- One half of a twin road wheel in a rubber track. Datum: its inner face, 26 from the twin's middle.
- Runs on a sealed double-row bearing 20 x 47 x 20.6, whose inner ring sits against an axle shoulder 7 outward of the datum. The axle is 25 thick inward of that shoulder.
- Carries a rubber tyre 7 thick, 114 outside, from 1 to 33.5 outward.
- A round cap, 70 across, closes the outer side with four M4 screws on a 58 circle. Its spigot reaches in to the bearing.
- The belt's guide lugs pass 2 inward of the datum.
- Up to 2.7 kN when one half takes the whole load.
- Heat and spray. 3,200 a year.

Sixteen of these hang on the suspension, so weight counts: about 0.6 kg in 6061-T6 against 1.8 in steel. It is turned from bar, with rim and bearing seat in one chucking so that the tyre runs true.

The rim is 100 across and 36 wide, chamfered beside the tyre. The bearing goes in from outside against a ledge 7 from the inner face. A 2 mm relief behind that ledge keeps the wheel off the inner ring, and the last 5 mm close in to 26 round the axle, which keeps out coarse grit.

The seat is only 0.02 tight. Aluminium grows 11 millionths per degree more than the bearing, so on 47 mm the grip is gone after about 39 K. That is why the seat runs on to the outer face: the cap's spigot is then to clamp the ring. The seat is 29 deep, which a ring of 20.6 and a spigot of 8.4 would only just fill, and a ring may be 0.12 narrower. The cap is still drawn with 8.4, and until that changes a hot wheel may creep round on its bearing. So the cap's designer is asked for a spigot of 8.65, which is 0.25 longer, with its length held to 0.03 either way, as the seat's depth is here. Even the narrowest ring then stands the cap off the wheel by 20.48 + 8.62 - 29.03 = 0.07, of which 80 K of heat take 0.02, so the screws always press on the ring. Sealant fills the gap of up to 0.31 that this leaves under the cap.

The part in FreeCAD (millimetres):

```python
"""Road wheel."""

import math
import FreeCAD as App
import Part
from FreeCAD import Vector

ROAD_D = 114
TYRE_T = 7
WHEEL_W = 36
WHEEL_BEARING = (20, 47, 20.6)  # 3204: bore, outside, width
WHEEL_HUB = (WHEEL_BEARING, 25, 16, 70, 58)  # bearing, axle's middle, axle's thread, cap, cap's screw circle
BEARING_STEP = 7  # from a wheel's inner face to its bearing
BEARING_PRESS = 0.02
PITCH = {3: 0.5, 4: 0.7, 5: 0.8, 6: 1, 8: 1.25, 10: 1.5, 12: 1.75, 16: 2}


def chamfer_rim(shape, radius, z, size):
    """Chamfers the round edge of the given radius at height z."""
    edges = [e for e in shape.Edges if isinstance(e.Curve, Part.Circle)
             and abs(e.Curve.Radius - radius) < 1e-4 and abs(e.Curve.Center.z - z) < 1e-4]
    return shape.makeChamfer(size, edges)


def tap(diameter, depth, position):
    """A blind tapped hole down from the position, with the tap drill's end below it."""
    pitch = PITCH[diameter]
    core, end = round(diameter - pitch + 0.04, 1) / 2, depth + 2 * pitch
    down = Vector(0, 0, -1)
    thread = Part.makeCylinder(diameter / 2, depth, position, down)
    drill = Part.makeCylinder(core, end, position, down)
    tip = Part.makeCone(core, 0, core * math.tan(math.radians(20)), position + down * end, down)
    return thread.multiFuse([drill, tip])


diameter = ROAD_D - 2 * TYRE_T
hub = WHEEL_HUB

(_, outside, _), middle, _, _, screws = hub
seat = outside - BEARING_PRESS
# The seat's depth, WHEEL_W - BEARING_STEP, is held to 0.03 either way, so that the spigot of 8.65 asked for on the cap will always clamp the bearing
part = Part.makeCylinder(diameter / 2, WHEEL_W)
for radius, z in [(seat / 2, BEARING_STEP), (seat / 2 - 3, BEARING_STEP - 2), (middle / 2 + 0.5, 0)]:
    part = part.cut(Part.makeCylinder(radius, WHEEL_W - z, Vector(0, 0, z)))

part = chamfer_rim(part, diameter / 2, 0, 1)
part = chamfer_rim(part, diameter / 2, WHEEL_W, 2.5)
part = chamfer_rim(part, seat / 2, WHEEL_W, 0.5)

for k in range(4):
    angle = math.radians(45 + 90 * k)
    position = Vector(screws / 2 * math.cos(angle), screws / 2 * math.sin(angle), WHEEL_W)
    part = part.cut(tap(4, 10, position))

result = part
Part.show(result)
```
